- Closes the underside of a pool robot's sealed motor housing, at up to 4 m depth (0.4 bar from outside).
- Datum: centre of the housing's sealing face, z up into the housing; sizes in mm.
- Housing: inside 240 x 124, wall 3 thick. Pilot holes for 3.5 screws at x 0, ±55 and ±110, y ±70.5, and at x ±126.6, y -37, 6 and 52.
- A rubber ring, 2.2 wide and 3 high, must seal under the wall.
- Two motors, 36 in diameter, lie along x at y 29, z 26.5. They hang in rubber and must be caught in a fall.
- A desiccant bag, 26 x 44 x 12, needs a place at x 98, y -27.
- The block stands on four bosses with tops at z -4.5, x ±82, y ±70.5; 4.2 screws pass through.
- Free depth below: 26.
- Air low in the housing would roll the robot over, so leave little.
- 40,000 a year.

The middle of the cover rises into the housing as a pan, to 6.5 mm above the sealing face and 2 mm under the motors. That displaces air where it does harm, and the pan's edge centres the cover.

The hollow under the pan, 8 mm deep inside the flange, is an air trap itself. If the robot floods level, it keeps about 0.2 litres, whose 2 N of lift is half the flooded robot's weight. Its top lies above the sealing face, so no vent can be cut there. The ribs run fore and aft, and the air leaves when the nose is up: the manual must tell the user to lower the robot into the water by its front handle, nose up, until no more bubbles rise.

A flat 3 mm sheet over this opening would bow by several millimetres at 0.4 bar. Seven ribs, 32 mm apart and 20 deep, stand on the outside. As a T section of that pitch, each sees about 8.5 MPa.

A groove 3.2 wide and 2.4 deep squeezes the 3 mm ring by a fifth, and the faces then meet, so the screws cannot crush it. The flange is 4.5 thick and rests on the bosses.

Two cradles stand 0.5 mm off the motors, and should touch them only in a fall. This sets the depth of the ribs. Taken as simply supported over the 124 mm opening with a modulus of 2300 MPa, ribs 12 deep would bow inward at 0.4 bar by about 1.1 mm in the middle and 0.8 mm under the motors, and the cradles would touch at full depth. Ribs 20 deep bow by about 0.33 mm in the middle and 0.25 mm under the motors, half the gap. They end 16.5 mm below the sealing face, where 26 are free. A low wall holds the desiccant.

PC-ABS is moulded to keep the sealing face flat; filled PP would warp more. All features draw up or down, without slides.

The part in CadQuery (millimetres):

```python
"""Motor cover."""

import math
import cadquery as cq

SIDES = (-1, 1)
FAR = 400  # beyond every piece
AXLE_Y, AXLE_Z = 144, 66.5
MODULE = 2
RING_TEETH = 48
PINION_TEETH = 12
GEAR_CENTRES = MODULE * (RING_TEETH - PINION_TEETH) / 2
DRIVE_Y = AXLE_Y - GEAR_CENTRES
BLOCK_X, BLOCK_Y, BLOCK_Z, BLOCK_T = 123, (14, 144), (40, 94), 3
FLANGE_T, FLANGE_W, PAN_Z, BLOCK_RIBS = 4, (7.3, 11), 43.5, (44, 94)
SIDE_SCREWS = [(x, y) for x in (-110, -55, 0, 55, 110) for y in (BLOCK_Y[0] - 5.5, BLOCK_Y[1] + 5.5)]
END_SCREWS = [(s * (BLOCK_X + 3.6), y) for s in SIDES for y in (42, 85, 131)]
COVER_SCREWS = SIDE_SCREWS + END_SCREWS  # no span of the gasket is over 55
BLOCK_SCREWS = [(s * 82, y) for s in SIDES for y in (BLOCK_Y[0] - 5.5, BLOCK_Y[1] + 5.5)]
GROOVE_W = 3.2
GROOVE_H = 2.4
CRADLE_GAP = 0.5
CRADLE_Z = 56
DRYER_AT, DRYER_SIZE = (98, 52), (26, 44, 12)
GEARED_D = 36  # gearbox diameter
CLEAR = 4.6
SMALL_CLEAR = 3.8

BLOCK_SEAT = BLOCK_Z[0] - FLANGE_T - 0.5
BLOCK_W, BLOCK_L = 2 * BLOCK_X, BLOCK_Y[1] - BLOCK_Y[0]
MID_Y = (BLOCK_Y[0] + BLOCK_Y[1]) / 2


def rounded(width, length, r, depth=0.0):
    """A rectangle with round corners, moved inward by depth."""
    return cq.Sketch().rect(width - 2 * depth, length - 2 * depth).vertices().fillet(r - depth)


def block_outline(depth=0.0):
    return rounded(BLOCK_W, BLOCK_L, 10, depth)


def flange_outline():
    return rounded(BLOCK_W + 2 * FLANGE_W[0], BLOCK_L + 2 * FLANGE_W[1], 10)


def level(z, x=0, y=MID_Y):
    return cq.Workplane("XY", origin=(x, y, z))


def cradle_room():
    """Ribs of housing and cover stand just clear of the track motors' cans, and catch them in a fall."""
    return (
        cq.Workplane("YZ")
        .center(DRIVE_Y, AXLE_Z)
        .circle(GEARED_D / 2 + CRADLE_GAP)
        .extrude(FAR, both=True)
    )


def screw_holes(d, points):
    """Holes of diameter d at the gasket face, drafted wider toward the outside."""
    h = BLOCK_Z[0] - BLOCK_SEAT
    wide = d / 2 + h * math.tan(math.radians(1))
    hole = cq.Solid.makeCone(wide, d / 2, h)
    return level(BLOCK_SEAT, y=0).pushPoints(points).eachpoint(lambda loc: hole.moved(loc), True)


def make_motor_cover():
    """Its pan rises into the housing as a pilot, and leaves little air under the motors.

    Drawn in its place in the robot: the brief's datum lies at (0, 79, 40) here.
    """
    z, floor, (dx, dy, dz) = BLOCK_Z[0], PAN_Z + BLOCK_T, DRYER_SIZE

    flange = level(z).placeSketch(flange_outline()).extrude(BLOCK_SEAT - z, taper=1)
    pan = level(z - 1).placeSketch(block_outline(BLOCK_T + 0.3)).extrude(floor - z + 1, taper=4)
    hollow = level(BLOCK_SEAT).placeSketch(block_outline(2 * BLOCK_T)).extrude(PAN_Z - BLOCK_SEAT, taper=4)
    cover = flange.union(pan).cut(hollow)

    keel = (
        cq.Workplane("YZ")
        .polyline([
            (BLOCK_Y[0] + 5, PAN_Z + 1),
            (BLOCK_Y[0] + 5, BLOCK_SEAT),
            (BLOCK_Y[0] + 26, PAN_Z - 20),
            (BLOCK_Y[1] - 26, PAN_Z - 20),
            (BLOCK_Y[1] - 5, BLOCK_SEAT),
            (BLOCK_Y[1] - 5, PAN_Z + 1),
        ])
        .close()
        .extrude(FAR, both=True)
    )
    # so deep, they keep the cradles off the motors under 4 m of water
    ribs = level(PAN_Z + 1).rarray(32, 1, 7, 1).rect(2.6, BLOCK_L).extrude(-22, taper=1)
    cover = cover.union(ribs.intersect(keel))

    middle = BLOCK_T / 2 - 0.3
    groove = (
        level(z - GROOVE_H)
        .placeSketch(block_outline(middle - GROOVE_W / 2))
        .extrude(GROOVE_H)
        .cut(level(z - 5).placeSketch(block_outline(middle + GROOVE_W / 2)).extrude(6))
    )
    cover = cover.cut(groove)

    cradles = (
        level(floor - 1, y=DRIVE_Y)
        .rarray(2 * BLOCK_RIBS[0], 1, 2, 1)
        .rect(2.6, 34)
        .extrude(CRADLE_Z - floor + 1, taper=0.55)
        .cut(cradle_room())
    )
    cover = cover.union(cradles)

    pocket = (
        level(floor, *DRYER_AT)
        .placeSketch(rounded(dx, dy, 3, -1.8))
        .extrude(dz, taper=1)
        .cut(level(floor, *DRYER_AT).placeSketch(rounded(dx, dy, 3, 0.3)).extrude(dz, taper=-1))
    )
    cover = cover.union(pocket)

    return cover.cut(screw_holes(SMALL_CLEAR, COVER_SCREWS)).cut(screw_holes(CLEAR, BLOCK_SCREWS))


result = make_motor_cover()
```
